Twelve closed microtubes stand in this part, which also shuts the gel into a frozen benchtop cooler. Take the tub's ledge as z = 0. The polycarbonate tub offers a standing edge 3 mm thick, 114.2 x 95.2 mm outside with corners of 11.1 mm radius, with its flat top at z = 3; its inner floor rises to z = -58. A loose lid comes down round the part: its skirt is 120.6 x 101.6 mm inside, its shoulder's underside is at z = 8.8, and a slot 4.2 mm wide and 7.5 mm high in the front must make it fit one way only. Tubes are 10.8 mm in diameter and 40 mm long, conical or round at the tip, with caps 1.2 mm thick and 17 mm across; a full sample stands 34.5 mm high and must lie below the top face. Freezing gives 0.5 bar, to be survived threefold, and closing a cap puts 70 N on one tube. We need 20,000 a year, for -20 to +40 °C.

Polycarbonate welds to the tub and stays tough in the freezer, and moulding gives all twelve wells at once. They are 36 mm deep, which keeps the sample below the top and leaves about 5 mm of closed tube to grip. A 22 mm pitch leaves 5 mm between caps.

The bores taper from 11.6 to 11.0 mm. That is only 0.5° of draft, since 1° would pinch a round-bottomed tube. A 45° seat and a flat floor keep tips from wedging. Well walls are 1.5 mm, to pass heat.

The bores weaken the 3 mm plate, so five ribs, 8 mm deep, run between them. With these, 70 N on one tube gives just under 40 MPa, even if one rib bears it all. Freezing asks more: threefold it is 1.5 bar, or 3.3 N/mm on a rib's 22 mm strip. The crossed ribs leave about 0.68 of that to the short span of 92 mm, so the moment is 0.68 x 3.3 x 92² / 8 = 2,370 Nmm. Between two bores, a rib and its 10.4 mm of plate have a section modulus of 41 mm³, which gives about 58 MPa. Polycarbonate yields at 60 or a little more, so the deck survives, with little to spare.

Underneath, an apron and a lip form a groove round the tub's edge and trap flash. Two unbroken ridges, 0.6 mm high, melt onto its flat top. A rib 2.8 mm wide at the front enters the lid's slot and blocks a reversed lid.

The model, in build123d:

```python
"""Deck; its origin is the middle of its apron's lower edge, 0.6 above the tub's ledge when the ridges touch and 0.15 above it once they have melted."""

from math import radians, tan
from build123d import *

DRAFT = 2
WALL = 3  # tub and deck
INNER_R, ROOT_R = 1, 0.5  # inside corners and roots of ribs
TONGUE_T = 3
TONGUE_IN = 2.4
APRON_T, LIP_T, LIP_H = 2, 1.5, 2  # the groove's outer and inner wall; they trap the flash
LIP_PLAY, LEAD_IN = 0.3, 0.5
RIDGE_W, RIDGE_H, RIDGE_PITCH = 0.7, 0.6, 1.5
DECK_L, DECK_W, DECK_R, DECK_H, DECK_EDGE = 119, 100, 13.5, 6, 2
COLUMNS, ROWS, PITCH = 4, 3, 22
WELL_D, WELL_MOUTH_R = 11.6, 1.4  # standard hole for a 1.5 or 2 mL microtube
WELL_DEPTH = 36  # a full tube's sample lies below the deck, and its collar and cap stand 5 proud for the fingers
WELL_CONE, WELL_TIP_D, WELL_WALL, WELL_DRAFT = 2.5, 6, 1.5, 0.5  # conical and round tips stand on the floor
RIB_T, RIB_H, RIB_DRAFT = 1.5, 8, 0.5  # between the wells, against the pressure of freezing
KEY_W, KEY_OUT, KEY_H, KEY_TAPER, KEY_EDGE = 2.8, 2.8, 5.5, 4, 0.6
CEILING = DECK_H - WALL
LIP_IN = TONGUE_IN + TONGUE_T + LIP_PLAY
ON_BASE = (Align.CENTER, Align.CENTER, Align.MIN)


def lean(height, angle=DRAFT):
    return height * tan(radians(angle))


def drafted(length, width, corner, z, height, inset=0, draft=DRAFT):
    """A block with round corners that narrows from z: upward, or downward for a negative height."""
    with BuildPart() as block:
        with BuildSketch(Plane(origin=(0, 0, z), x_dir=(1, 0, 0), z_dir=(0, 0, height))):
            RectangleRounded(length - 2 * inset, width - 2 * inset, corner - inset)
        extrude(amount=abs(height), taper=draft)
    return block.part


def loops_at(builder, z):
    """The outlines of the level face at z, innermost first."""
    level = builder.faces().filter_by(Plane.XY).filter_by_position(Axis.Z, z - 0.01, z + 0.01)
    return [loop.edges() for loop in level.wires().sort_by(SortBy.LENGTH)]


def well_form(skin=0):
    """A well's bore, from the deck's top: straight, then a 45 degree seat in which no tube wedges. With a skin, the finger round it."""
    mitre = lean(skin, 45 / 2)
    r, straight = WELL_D / 2 + skin, WELL_DEPTH - WELL_CONE + mitre
    tip, floor = WELL_TIP_D / 2 + mitre, -WELL_DEPTH - skin
    top, flare = (-WALL, ROOT_R) if skin else (0, WELL_MOUTH_R)
    collar = r + 2 * flare
    with BuildPart() as well:
        with BuildSketch(Plane.XZ) as half:
            Polygon((0, floor), (tip, floor), (r - lean(straight, WELL_DRAFT), -straight), (r, top), (collar, top), (collar, top + flare), (0, top + flare), align=None)
            fillet(half.vertices().sort_by_distance((r, top, 0))[0], flare)
            fillet(half.vertices().filter_by(lambda v: v.X > 0 and v.Y < -straight / 2), INNER_R + skin)
        revolve(axis=Axis.Z)
    return well.part


def weld_ridges():
    """The two energy directors in the groove, unbroken and round at the corners"""
    inset = TONGUE_IN + TONGUE_T / 2
    with BuildPart() as ridges:
        with BuildSketch(mode=Mode.PRIVATE) as path:
            RectangleRounded(DECK_L - 2 * inset, DECK_W - 2 * inset, DECK_R - inset)
        with BuildSketch(Plane.XZ), Locations((DECK_L / 2 - inset, CEILING)), GridLocations(RIDGE_PITCH, 0, 2, 1):
            Polygon((-RIDGE_W / 2, 0), (0, -RIDGE_H), (RIDGE_W / 2, 0), align=None)
        sweep(path=path.wire())
    return ridges.part


def rib(span):
    """A rib along x under the deck, from lip to lip; its ends slope up to pass the tongue"""
    with BuildPart() as blade:
        with BuildSketch(Plane.XY.offset(CEILING)):
            Rectangle(span - 2 * LIP_IN - LIP_T, RIB_T)
        extrude(amount=-RIB_H, taper=RIB_DRAFT)
        chamfer(blade.edges().filter_by(Axis.Y).group_by(Axis.Z)[0], RIB_H - LIP_H + LEAD_IN)
        with Locations((0, 0, CEILING)):
            Box(span - 2 * TONGUE_IN, 2 * RIB_T, ROOT_R, align=ON_BASE)
        fillet(loops_at(blade, CEILING)[0], ROOT_R)
    return blade.part


with BuildPart() as deck:
    add(drafted(DECK_L, DECK_W, DECK_R, 0, DECK_H))
    fillet(loops_at(deck, DECK_H)[0], DECK_EDGE)
    # key rib, midway along the front
    with BuildSketch(), Locations((0, -DECK_W / 2)):
        Rectangle(KEY_W, 2 * KEY_OUT)
    extrude(amount=KEY_H, taper=KEY_TAPER)
    fillet(loops_at(deck, KEY_H)[0], KEY_EDGE)
    # apron and lip, with the weld groove between them and a lead-in on both
    add(drafted(DECK_L, DECK_W, DECK_R, 0, CEILING, APRON_T), mode=Mode.SUBTRACT)
    add(drafted(DECK_L, DECK_W, DECK_R, CEILING, -LIP_H, LIP_IN))
    add(drafted(DECK_L, DECK_W, DECK_R, CEILING - LIP_H, LIP_H, LIP_IN + LIP_T), mode=Mode.SUBTRACT)
    chamfer(loops_at(deck, 0)[0] + loops_at(deck, CEILING - LIP_H)[1], LEAD_IN)
    fillet([edge for loop in loops_at(deck, CEILING) for edge in loop], ROOT_R)
    add(weld_ridges())
    with GridLocations(0, PITCH, 1, ROWS - 1):
        add(rib(DECK_L))
    with GridLocations(PITCH, 0, COLUMNS - 1, 1):
        add(rib(DECK_W), rotation=(0, 0, 90))
    with Locations((0, 0, DECK_H)), GridLocations(PITCH, PITCH, COLUMNS, ROWS):
        add(well_form(WELL_WALL))
        add(well_form(), mode=Mode.SUBTRACT)

result = deck.part
```
